- Carries the drive across from a reduction gear to the output gear of a robot vacuum's main brush, without changing the direction of the row: all three axes lie in line.
- Input: nylon pinion, 14 teeth, module 0.6, shift +0.3, 15 mm away.
- Output: nylon gear, 32 teeth, module 0.6, shift +0.3, 20.4 mm away; 1,250 rpm, 0.05 N m running, 0.13 N m at the current limit.
- Fixed steel pin, 2 mm. Datum: the lower thrust face on it, 4.3 mm across; the upper is 5.1 mm above. Both mating gears have teeth at least from 0.15 to 4.95 mm.
- The pinion's own large wheel turns just below, with its top 0.25 mm under the datum, or 0.1 mm when its end play lets it rise.
- The seat of the output gear's bearing, which is fixed, ends 0.05 mm under the datum and comes within 10.85 mm of this gear's axis.
- Closed case, greased once.
- 50,000 a year.

Both neighbours are nylon, so this gear is acetal. At module 0.6 the two distances leave 36 teeth here, and a shift of -0.3 matches both partners.

An idler's teeth bend both ways, and its pin takes both tooth forces. At the current limit each is 0.13 / 0.0096 = 13.5 N. Over 4.8 mm of width that is about 16 MPa at the root, modest for reversed bending. The pin sees 27 N, or 27 / (2 x 4.8) = 2.8 MPa, and about 1.1 MPa in normal running, which greased acetal on steel stands. I therefore keep the hub as long as the teeth and bore it 2.15 mm.

A solid disc 4.8 mm thick would cool slowly and sink. A ring-shaped recess, 2.8 mm deep from the upper face, leaves a 2 mm web between hub and rim. The lower face is drawn flat. As drawn, 0.15 mm above the datum, it clears the wheel beneath it by 0.4 mm, and the tooth tips clear the bearing seat by 0.2 mm. When the gear rests on its thrust face and the wheel has risen, 0.1 mm and 0.05 mm are left.

That is too little. The bore has 0.15 mm of play on the pin over 4.5 mm of straight length, and the tips stand 9 mm outside the thrust face, so a tilted gear dips there by 9 x 0.15 / 4.5 = 0.3 mm and can rub on the seat and the wheel. The lower face must therefore be raised by 0.4 mm outside a circle of 5 mm diameter, which leaves 0.15 mm over the seat even then. The hub and its bore keep their length; the teeth become 4.4 mm wide, with about 17.5 MPa at the root, and the web 1.6 mm thick. Nothing on this face may stand lower.

The part in CadQuery (millimetres):

```python
"""Roller idler gear. The brief's datum, the lower thrust face, is at z = 5.85; the gear begins 0.15 above it."""

import math
import cadquery as cq

PIN_BORE = 2.15
BACKLASH = 0.18  # in modules
LEAD_IN = 0.3  # at the mouths of seats and bores
ROLLER_MODULE, ROLLER_TEETH, ROLLER_SHIFT = 0.6, (12, 40, 14, 36, 32), 0.3  # pinion, wheel and its pinion, idler, output
ROLLER_LEVELS = [(2.2, 5.6), (6, 10.8)]


def polar(r, angle):
    return r * math.cos(math.radians(angle)), r * math.sin(math.radians(angle))


def turned(profile):
    """A profile of (r, z), revolved about the z axis."""
    return cq.Workplane("XZ").polyline(profile).close().revolve(360, (0, 0), (0, 1))


def seat(d, mouth, floor):
    """A bore with a lead-in at its mouth."""
    r, step = d / 2, math.copysign(LEAD_IN, floor - mouth)
    return turned([(0, mouth), (r + LEAD_IN, mouth), (r, mouth + step), (r, floor), (0, floor)])


def teeth(wp, module, count, shift=0.0, turn=0.0):
    """The outline of a 20 degree involute spur gear, a tooth pointing along x, then turned."""
    pitch, pressure = module * count / 2, math.radians(20)
    base, root, tip = pitch * math.cos(pressure), pitch - module * (1.25 - shift), pitch + module * (0.95 + shift)
    middle = (base + tip) / 2

    def involute(a):
        return math.tan(a) - a

    def half(r):
        return math.degrees(
            (math.pi / 2 + 2 * shift * math.tan(pressure) - BACKLASH / 2) / count
            + involute(pressure)
            - involute(math.acos(min(base / r, 1)))
        )

    for k in range(count):
        def at(r, way):
            return polar(r, turn + 360 * k / count + way * half(r))

        wp = wp.lineTo(*at(root, -1)) if k else wp.moveTo(*at(root, -1))
        wp = (
            wp.lineTo(*at(base, -1))
            .threePointArc(at(middle, -1), at(tip, -1))
            .lineTo(*at(tip, 1))
            .threePointArc(at(middle, 1), at(base, 1))
            .lineTo(*at(root, 1))
        )
    return wp.close()


low, high = ROLLER_LEVELS[1]
count = ROLLER_TEETH[3]

# a gap points along x
gear = teeth(
    cq.Workplane("XY", origin=(0, 0, low)), ROLLER_MODULE, count, -ROLLER_SHIFT, 180 / count
).extrude(high - low)
gear = gear.cut(seat(PIN_BORE, high, 0))
gear = gear.cut(turned([(3.2, high + 1), (7.6, high + 1), (7.5, low + 2), (3.3, low + 2)]))

result = gear
```
